The middle of a magnetic gripper's holding face is a fixed pole. It takes 0.41 mWb from a sliding core behind it and delivers it to the steel sheet. Heights are from the pole's rear end; the holding face lies at 10, level with an outer pole.
- Core, when forward: a cup of 17 mm bore, its rim at 7 and its floor at -1.5. It can wander 0.4 mm sideways and must not touch.
- A damper strikes the rear end, with up to 593 N.
- An aluminium ring carries the pole: 16.5 mm bore, from 7.5 to 9.8, with a rear counterbore 18 mm wide and 0.6 deep. The ring's metal is squeezed inward 0.3 mm between 8.1 and 9.1.
- Forces: 346 N of pull forwards, plus either the damper's force or 229 N of air; 300 N backwards when pressed on a stack.
- Oily sheet; 2,000 a year.

The stem should be as thick as the core's cup allows, since the steel is near saturation. At 16 mm it keeps 0.5 mm a side, and 0.41 mWb over 201 mm² is 2.0 T. A 14 mm stem would need 2.7 T, more than mild steel carries.

At the front the pole widens to 16.5 mm for the ring. An 18 mm collar, 0.6 mm thick, bears against the ring from behind. It takes up to 939 N forwards on 41 mm², about 23 MPa, and sets the height of the face.

Backwards, the ring's metal in a groove 1 mm wide and 0.3 mm deep holds the pole. There 300 N shears π × 16.5 × 1 mm², under 6 MPa.

The edges of the face and of the rear end are broken by 0.4 mm.

The part is turned from free-cutting low-carbon steel and nickel plated against oil and damp. Face and collar are cut in one chucking, because their distance decides whether both poles meet the sheet together.

The model, in build123d:

```python
"""Centre pole."""

from build123d import *

POLE_LENGTH = 10
POLE_EDGE = 0.4
CENTRE_POLE_D = 16  # thick enough to take the flux with little pull on the piston
COLLAR_D = 18  # the centre pole's shoulder against the joining ring
JOINT_INNER = 16.5
JOINT_SEAT = 2.5
SWAGE_WIDTH = 1  # groove in each pole that the ring is swaged into
SWAGE_DEPTH = 0.3
SWAGE_LAND = 0.6
JOINT_FLOOR = POLE_LENGTH - JOINT_SEAT


def disc(outer, inner=0, z=0):
    """Sketch of a disc or ring on the axis, at height z."""
    with BuildSketch(Plane.XY.offset(z), mode=Mode.PRIVATE) as sketch:
        Circle(outer / 2)
        if inner:
            Circle(inner / 2, mode=Mode.SUBTRACT)
    return sketch.sketch


def rims(builder, *places):
    """The round edges at each (diameter, height)."""
    circles = builder.edges().filter_by(GeomType.CIRCLE)
    return [e for e in circles for d, z in places if abs(2 * e.radius - d) < 1e-4 and (e.arc_center - Vector(0, 0, z)).length < 1e-4]


with BuildPart() as pole:
    extrude(disc(CENTRE_POLE_D), POLE_LENGTH)
    extrude(disc(JOINT_INNER, z=JOINT_FLOOR), JOINT_SEAT)
    extrude(disc(COLLAR_D, z=JOINT_FLOOR), SWAGE_LAND)  # sets the face level with the outer pole's, and takes the air and the pull
    extrude(disc(JOINT_INNER, JOINT_INNER - 2 * SWAGE_DEPTH, JOINT_FLOOR + SWAGE_LAND), SWAGE_WIDTH, mode=Mode.SUBTRACT)
    chamfer(rims(pole, (JOINT_INNER, POLE_LENGTH), (CENTRE_POLE_D, 0)), POLE_EDGE)

result = pole.part
```
